Staff push a 395 kg surgical cart through hospital corridors, and need something to hold at its rear. Datum: the centres of two mounting feet, x toward the rear.

- Feet: flat plates, 56 mm long in x and 66 mm wide, 370 mm apart between centres. The handle is to be welded on top of them.
- It leaves the bodywork through two notches, each 26 mm wide, in line with the feet.
- The cart's rear wall is at x = 138. Gloved fingers need at least 30 mm behind it.
- It may reach x = 200 at most.
- Load: a person leaning on it with 500 N, downward.
- Wiped with disinfectant every day, and handled bare.
- Yearly need: 300.

One tube, bent twice into a U, gives a grip across the cart without joints where dirt collects. Stainless 304 needs no paint that would chip or wear through, and welds to its feet.

Tube of 20 × 2 mm passes the 26 mm notches with 3 mm on each side. The grip's centre lies at x = 182, which leaves 34 mm between tube and rear wall.

Leaning is the worst load. At the middle of the grip, each leg takes 250 N, 154 mm behind its foot's rear edge: 38.5 N m. Over a section modulus of 464 mm³ that is 83 MPa, well below the roughly 200 MPa at which 304 yields. At one end of the grip, a single leg takes up to the whole 500 N: 77 N m and 166 MPa, which still holds, with a margin of 1.2.

The bends have a 60 mm radius, three tube diameters, so the tube stays round without special tooling. Each leg runs on to x = -28, the foot's front edge, for the longest possible weld.

The model, in FreeCAD:

```python
"""Handle, in the cart's frame: x points to the front, the feet's centres lie at x = -378 and y = 185 and -185, and the tube's axis at z = 0."""

import math
import FreeCAD as App
import Part
from FreeCAD import Vector


HANDLE_Y = 185
HANDLE_D = 20
HANDLE_WALL = 2
HANDLE_REAR = -560
HANDLE_END = -350
HANDLE_BEND = 60


def handle_path():
    x = HANDLE_REAR + HANDLE_BEND
    y = HANDLE_Y - HANDLE_BEND
    d = HANDLE_BEND * math.sqrt(0.5)
    return Part.Wire([
        Part.LineSegment(Vector(HANDLE_END, HANDLE_Y, 0), Vector(x, HANDLE_Y, 0)).toShape(),
        Part.Arc(Vector(x, HANDLE_Y, 0), Vector(x - d, y + d, 0), Vector(HANDLE_REAR, y, 0)).toShape(),
        Part.LineSegment(Vector(HANDLE_REAR, y, 0), Vector(HANDLE_REAR, -y, 0)).toShape(),
        Part.Arc(Vector(HANDLE_REAR, -y, 0), Vector(x - d, -y - d, 0), Vector(x, -HANDLE_Y, 0)).toShape(),
        Part.LineSegment(Vector(x, -HANDLE_Y, 0), Vector(HANDLE_END, -HANDLE_Y, 0)).toShape(),
    ])


def rod(radius):
    circle = Part.Circle(Vector(HANDLE_END, HANDLE_Y, 0), Vector(-1, 0, 0), radius)
    return handle_path().makePipeShell([Part.Wire(circle.toShape())], True, False)


handle = rod(HANDLE_D / 2).cut(rod(HANDLE_D / 2 - HANDLE_WALL))

result = handle
Part.show(result)
```
